Design the shaft that joins rotor, bearings and propeller in the anticlockwise motors of a racing drone. Heights are from the motor's mounting face, which the shaft must not pass. Two bearings of 3 mm bore sit at 2 to 5 and 9.5 to 12.5 mm; their inner rings are 4.4 mm across. A 0.2 mm shim and a DIN 6799 clip for a 1.9 mm groove go under the lower one. The rotor's cap has a 5 mm reamed bore from 14.5 to 17.5 mm. The propeller's 5 mm bore fills 17.5 to 24.5 mm, and a right-hand M5 lock nut 6 mm high clamps it. The propeller pulls upward with 10 N, and the nut drags with up to 1.6 N m while only the cap is held. Each year takes 4,000.

Bearing fits, a press fit and a thread on one thin axis call for a turned shaft, hardened and ground where it fits. Stainless steel 420 hardens and needs no coating.

The 3 mm journal carries both bearings. The clip groove under the lower one takes the propeller's pull: 10 N on a 1.9 mm core is 3.5 MPa. Above the upper bearing a 4.2 mm step rests on the inner ring alone. A 7 mm collar then backs the rotor's cap, so the nut's clamping force stays out of the bearings.

The cap's seat is 5.035 mm, up to 0.035 mm tight, because only this fit resists the nut's drag. By estimate it just holds 1.6 N m at its loosest, and that needs a test. The plain length above is 4.99 mm, a push fit for the propeller. The thread starts 2 mm inside the hub and ends at 31.5 mm, so full thread passes the whole nut.

The model, in FreeCAD:

```python
"""Motor shaft. Bearing journal with its clip groove, a collar under the bell, the bell's press seat and the M5 propeller stud."""

import FreeCAD as App
import Part
from FreeCAD import Vector

TUBE_H = 12.5
BEARING_BORE = 3
BEARING_W = 3
BEARING_Z = (2, TUBE_H - BEARING_W)
ROOF_Z = 14.5
SEAT_Z = 17.5
SHAFT_PRESS = 0.035
SHAFT_D = 5
SHAFT_TOP = 31.5
SHAFT_THREAD = 9
SHAFT_FOOT, SHAFT_PLAY = 0.3, 0.01  # the plain length is ground to a push fit in the propeller
COLLAR_D, COLLAR_Z, STEP_D = 7, 13, 4.2
SHIM_T = 0.2
CLIP_GROOVE = 1.9
CLIP_T = 0.5
CLIP_Z = BEARING_Z[0] - SHIM_T - CLIP_T
LEAD_IN = 0.3


def turned(points):
    """The half section of a round piece, from (radius, height) points."""
    corners = [Vector(r, 0, z) for r, z in points]
    return Part.Face(Part.makePolygon(corners + corners[:1]))


journal, groove, seat, stud = BEARING_BORE / 2, CLIP_GROOVE / 2, (SHAFT_D + SHAFT_PRESS) / 2, (SHAFT_D - SHAFT_PLAY) / 2
thread_z, groove_top = SHAFT_TOP - SHAFT_THREAD, CLIP_Z + CLIP_T + 0.05
section = turned([(0, SHAFT_FOOT), (journal - LEAD_IN, SHAFT_FOOT), (journal, SHAFT_FOOT + LEAD_IN), (journal, CLIP_Z), (groove, CLIP_Z),
                  (groove, groove_top), (journal, groove_top), (journal, TUBE_H), (STEP_D / 2, TUBE_H), (STEP_D / 2, COLLAR_Z),
                  (COLLAR_D / 2, COLLAR_Z), (COLLAR_D / 2, ROOF_Z), (seat, ROOF_Z), (seat, SEAT_Z - LEAD_IN), (stud, SEAT_Z),
                  (stud, thread_z), (SHAFT_D / 2, thread_z), (SHAFT_D / 2, SHAFT_TOP - 0.5), (SHAFT_D / 2 - 0.5, SHAFT_TOP), (0, SHAFT_TOP)])
shaft = section.revolve(Vector(0, 0, 0), Vector(0, 0, 1), 360)

result = shaft
Part.show(result)
```
